A cleaning robot rolls on a bought swivel castor at each end. One design of part should join both castors to the machine.

- Castor: top plate 77 × 67 mm and 3 mm thick, four 8.5 mm holes at 61.5 × 51.5, centred on the swivel axis (the datum). M8 × 12 screws enter from below, with no access for nuts.
- At the front, two upright steel plates, 5 mm thick with outer faces 92 apart, stand on it from 8 mm ahead of the axis to 34 behind.
- At the rear, two upright steel stems of 22 mm stand on it, 24 mm to each side of the axis.
- Load: up to 1,000 N at the front, 315 N at the rear.
- A moving deck passes round it: stay within 70 mm of the axis.
- Wet floors.
- 200 a year.

The two mountings differ only in what is welded on top, so a plain plate serves both. It is laser-cut from S235, 92 × 76 × 8 mm, tapped and painted.

The width of 92 brings its sides flush with the front uprights. Its rounded corners lie 58 mm from the swivel axis, inside the 70 allowed.

The thickness comes from the thread. With no room for nuts, the four M8 holes are tapped in the plate, and 8 mm gives one diameter of thread. The screws pass the 3 mm castor plate and use all of it. Strength follows easily: 1,000 N in the middle of the 87 mm between the front uprights, carried by only the 42 mm of plate under them, gives 1,000 × 87 / 4 / (42 × 8² / 6) = 49 MPa.

The model, in FreeCAD:

```python
"""Castor shoe."""

import FreeCAD as App
import Part
from FreeCAD import Vector

SIDES = (1, -1)  # left, right
CHEEK_X = 46
CASTOR_HOLES = (61.5, 51.5)
SHOE = (2 * CHEEK_X, 76, 8)


def corners(width, height):
    return [(a * width / 2, b * height / 2) for a in SIDES for b in SIDES]


def drill(shape, d, places, depth=40):
    """Holes along the z axis at each place, depth / 2 to both sides."""
    return shape.cut([Part.makeCylinder(d / 2, depth, Vector(x, y, -depth / 2))
                      for x, y in places])


def make_castor_shoe():
    width, length, thickness = SHOE
    shoe = Part.makeBox(width, length, thickness, Vector(-width / 2, -length / 2, 0))
    upright = [e for e in shoe.Edges if e.BoundBox.ZLength > thickness / 2]
    shoe = shoe.makeFillet(4, upright)
    return drill(shoe, 8, corners(*CASTOR_HOLES))


result = make_castor_shoe()
Part.show(result)
```
